- The floor of a platform that rides on a gantry and carries a drum of welding wire: 250 kg, 520 mm in diameter, set in the middle.
- Datum: the deck's middle.
- Below is a welded frame of 40 mm square tube. Two girders, 2,010 mm long, lie at ±320 mm across; four bearers lie at ±212.5 and ±637.5 mm along. The deck is joined to them.
- A wire feeder hangs underneath at 555 mm along, -120 mm across. Its plastic neck, 36 mm in diameter, comes up through the deck and must not touch it. Four M6 screws at ±38 mm both ways hold it from above.
- Service staff reach up to its edges from a walkway.
- The platform travels lengthwise at up to 500 mm/s, 3.9 m above the floor. At either end shock absorbers stop it within 50 mm.
- 20 a year.

The drum's weight should go into the frame, not the sheet. At 520 mm it spans both middle bearers, so 3 mm S235 only bridges the 385 mm between them.

On a bare deck nothing but friction would keep the drum there. A stop from 500 mm/s within 50 mm takes at least 0.5² / (2 × 0.05) = 2.5 m/s², so a friction coefficient of 0.25, and paint can give less. So four stops of 50 × 50 × 5 mm steel angle, each 60 mm long, are welded on top round a 530 mm circle, which leaves the drum 5 mm of play: at ±212.5 mm along and ±158 mm across, over the middle bearers. At either end of the travel two of them share the drum's push, at least 250 × 2.5 = 625 N. Their feet point outward and are welded along their ends and outer edge, so no bead stands in the drum's way. Their sawn ends are deburred by hand.

I make the deck 2,040 × 830 mm with all four edges bent down into 40 mm lips. They stiffen the part that overhangs the girders by 75 mm, and cover the frame's open tube ends but for the lowest 3 mm, with 12 mm of play at each end. They also give hands a rounded edge in place of a sheet's rim.

The blank is laser-cut with notched corners, so each lip stops 9 mm short of the corner and the four bends don't meet. Inside radius is 3 mm. The feeder's neck gets a 40 mm hole, 2 mm clear all round, and its screws four holes of 6.6 mm. Cut edges are broken by 0.5 mm before painting.

CAD program (build123d, mm):

```python
"""Platform deck."""

from collections import namedtuple
from build123d import *

def spots(place, points, z=0):
    return [place * Pos(u, v, z) for u, v in points]


def grid(us, vs):
    return [(u, v) for u in us for v in vs]


def pair(half):
    return (-half, half)


CLEAR = {6: 6.6, 8: 9, 10: 11, 12: 13.5, 20: 22}
EDGE_BREAK = 0.5  # ground onto the cut edges that hands and cables meet, before painting
DECK_T = 3
CARRIAGE_X = -60
PLATFORM_L, PLATFORM_W, PLATFORM_Z, PLATFORM_LIP, PLATFORM_R = 2040, 830, 3930, 40, 3
WIRE_COUPLING = (495, -120)  # over the assist feeder, for the conduit from the wire drum
ASSIST_NECK = (36, 8)
ASSIST_BOLTS = grid(pair(38), pair(38))
ASSIST_AT = Pos(*WIRE_COUPLING, PLATFORM_Z - DECK_T)
DRUM_STOPS = grid(pair(212.5), pair(158))  # over the middle bearers, 5 clear of the wire drum
STOP_LEG, STOP_L, STOP_T = 50, 60, 5  # steel angle; its sawn ends are deburred by hand, and drawn square


def holes(piece_at, places, d, reach=None):
    """Holes on the axes of those places, in the piece that stands at piece_at; right through, or reach each way."""
    with Locations(*(piece_at.inverse() * place for place in places)):
        Hole(d / 2, reach)


Fold = namedtuple("Fold", "plane line thickness radius width")


def bent(plane, line, thickness, radius, width):
    """Sheet of one thickness whose middle follows the line, rounded at its bends, width along the plane's normal."""
    with BuildPart() as part:
        with BuildSketch(plane):
            with BuildLine():
                FilletPolyline(*line, radius=radius + thickness / 2)
            trace(line_width=thickness)
        extrude(amount=width / 2, both=True)
    return part.part


def broken_strip(fold):
    """A folded strip with its cut edges broken: those of its two ends, and those along its first and last flange."""
    with BuildPart() as part:
        add(bent(*fold))
        tips = [fold.plane.from_local_coords(point) for point in (fold.line[0], fold.line[-1])]
        sides = [edge for tip in tips for edge in part.edges().filter_by(Axis(tip, fold.plane.z_dir)).sort_by_distance(tip)[:2]]
        chamfer([*sides, *part.faces().filter_by(fold.plane).edges()], EDGE_BREAK)
    return part.part


def deck_folds():
    mid, relief = DECK_T / 2, 2 * (PLATFORM_R + 2 * DECK_T)
    lips = lambda side: [(mid - side, -PLATFORM_LIP), (mid - side, -mid), (side - mid, -mid), (side - mid, -PLATFORM_LIP)]
    return [Fold(Plane.XZ, lips(PLATFORM_L / 2), DECK_T, PLATFORM_R, PLATFORM_W - relief),
            Fold(Plane.YZ, lips(PLATFORM_W / 2), DECK_T, PLATFORM_R, PLATFORM_L - relief)]


with BuildPart() as part:
    for fold in deck_folds():
        add(broken_strip(fold))
    holes(Pos(CARRIAGE_X, 0, PLATFORM_Z), [ASSIST_AT], ASSIST_NECK[0] + 4)
    holes(Pos(CARRIAGE_X, 0, PLATFORM_Z), spots(ASSIST_AT, ASSIST_BOLTS), CLEAR[6])
    # The drum's stops are welded on, with their backs to the drum and their feet outward
    with Locations(*(Location(Plane(origin=(u, v, 0), x_dir=(u, v, 0), z_dir=(0, 0, 1))) for u, v in DRUM_STOPS)):
        Box(STOP_LEG, STOP_L, STOP_T, align=(Align.MIN, Align.CENTER, Align.MIN))
        Box(STOP_T, STOP_L, STOP_LEG, align=(Align.MIN, Align.CENTER, Align.MIN))

result = part.part
```
